A 1.75 kg touch terminal stands on top of a truck's body, leaning back 7 degrees, and people push it with up to 100 N at its top edge, 148 above the body's lid. Its back has four M4 threads on a 75 mm square, centred 68 above the lid and 87 ahead of a line of two M6 threads in the lid, 80 apart; ahead of the lid a plastic console rises to 1.5 below lid level and can't carry load, and an aerial begins 17 behind the screw line. One goes on each of 300 trucks a year.

The terminal sits ahead of anything that can carry it, so the bracket has to reach out over the console. I make it an L of 4 mm S235, 120 wide, laser-cut and bent once. The upright leg lies on the terminal's back. The foot runs level from the lid, 1.5 above the console, so a push never loads the plastic.

The bend is 97 degrees, which gives the lean of 7. The foot ends 14 behind its screws, 3 short of the aerial.

A push of 100 N at 148 makes 14.8 N m. Across the screw holes, the weakest section, that is 14 800 / (106.8 x 4²/6) = 52 MPa, far below what S235 takes.

The terminal goes on first through four 4.5 mm holes. Two M6 screws from above, in 6.6 mm holes, then hold both, so a dealer can lift the screen off with one key.

The part in FreeCAD (millimetres):

```python
"""Screen bracket, in the truck's coordinates: x across, y from the terminal back toward the aerial, z up from the floor.

The lid's top lies at z = 1196, the line of its two M6 threads at y = -306.
"""

import math
import FreeCAD as App
import Part
from FreeCAD import Vector


def tan(angle):
    return math.tan(math.radians(angle))


def corners(width, height, centre=(0, 0)):
    return [(centre[0] + sx * width / 2, centre[1] + sy * height / 2) for sx in SIDES for sy in SIDES]


CLEAR = {3: 3.4, 4: 4.5, 5: 5.5, 6: 6.6, 8: 9, 10: 11, 12: 13.5, 16: 17.5}  # ISO 273 medium
SIDES = (1, -1)  # right, left
BODY_TOP = 1196
SCREEN_FOOT, SCREEN_TILT = (-469, 1154), 7
SCREEN_SIZE = (284, 192, 26)
SCREEN_REAR = (276, 162, 36)
VESA, VESA_Z = 75, 118  # VESA 75 holes in the terminal's back
SCREEN_BRACKET_W, SCREEN_BRACKET_T, SCREEN_BRACKET_END = 120, 4, -292
SCREEN_BRACKET_SCREWS = [(side * 40, -306) for side in SIDES]


def folded(path, thickness, radius, width):
    """A strip with one bend, centred on x = 0: one face follows the path, the metal lies to its left. radius: inside the bend."""
    start, bend, end = [Vector(0, y, z) for y, z in path]
    before, after = (bend - start).normalize(), (end - bend).normalize()

    def across(point, a, b):
        return point + Vector(0, -(a + b).z, (a + b).y) * (thickness / (1 + a.dot(b)))

    inside = across(bend, before, after)
    points = [start, bend, end, across(end, after, after), inside, across(start, before, before)]
    profile = Part.Face(Part.makePolygon(points + points[:1]))
    profile.translate(Vector(-width / 2, 0, 0))
    strip = profile.extrude(Vector(width, 0, 0))
    for corner, r in ((bend, radius + thickness), (inside, radius)):
        strip = strip.makeFillet(r, [e for e in strip.Edges if e.CenterOfMass.distanceToPoint(corner) < 0.01])
    return strip


def drum(diameter, z0, z1, points=((0, 0),)):
    return [Part.makeCylinder(diameter / 2, z1 - z0, Vector(x, y, z0)) for x, y in points]


def drill(diameter, depth, places):
    """Holes that enter at each place and run against its z."""
    return [
        Part.makeCylinder(diameter / 2, depth, place.Base, place.Rotation.multVec(Vector(0, 0, -1)))
        for place in places
    ]


# x across, y up the glass, z toward the reader
SCREEN = App.Placement(Vector(0, *SCREEN_FOOT), App.Rotation(Vector(1, 0, 0), 90 - SCREEN_TILT))
SCREEN_DEPTH = SCREEN_SIZE[2] + SCREEN_REAR[2]
VESA_HOLES = corners(VESA, VESA, (0, VESA_Z))

low, high = (SCREEN.multVec(Vector(0, y, -SCREEN_DEPTH)) for y in (0, VESA_Z + VESA / 2 + 14))
knee = low.y + (BODY_TOP - low.z) * tan(SCREEN_TILT)
bracket = folded(
    [(high.y, high.z), (knee, BODY_TOP), (SCREEN_BRACKET_END, BODY_TOP)],
    SCREEN_BRACKET_T, 4, SCREEN_BRACKET_W,
)
bracket = bracket.cut(drum(CLEAR[6], BODY_TOP, BODY_TOP + SCREEN_BRACKET_T, SCREEN_BRACKET_SCREWS))
places = [SCREEN * App.Placement(Vector(x, y, -SCREEN_DEPTH), App.Rotation()) for x, y in VESA_HOLES]
bracket = bracket.cut(drill(CLEAR[4], SCREEN_BRACKET_T, places))

result = bracket
Part.show(result)
```
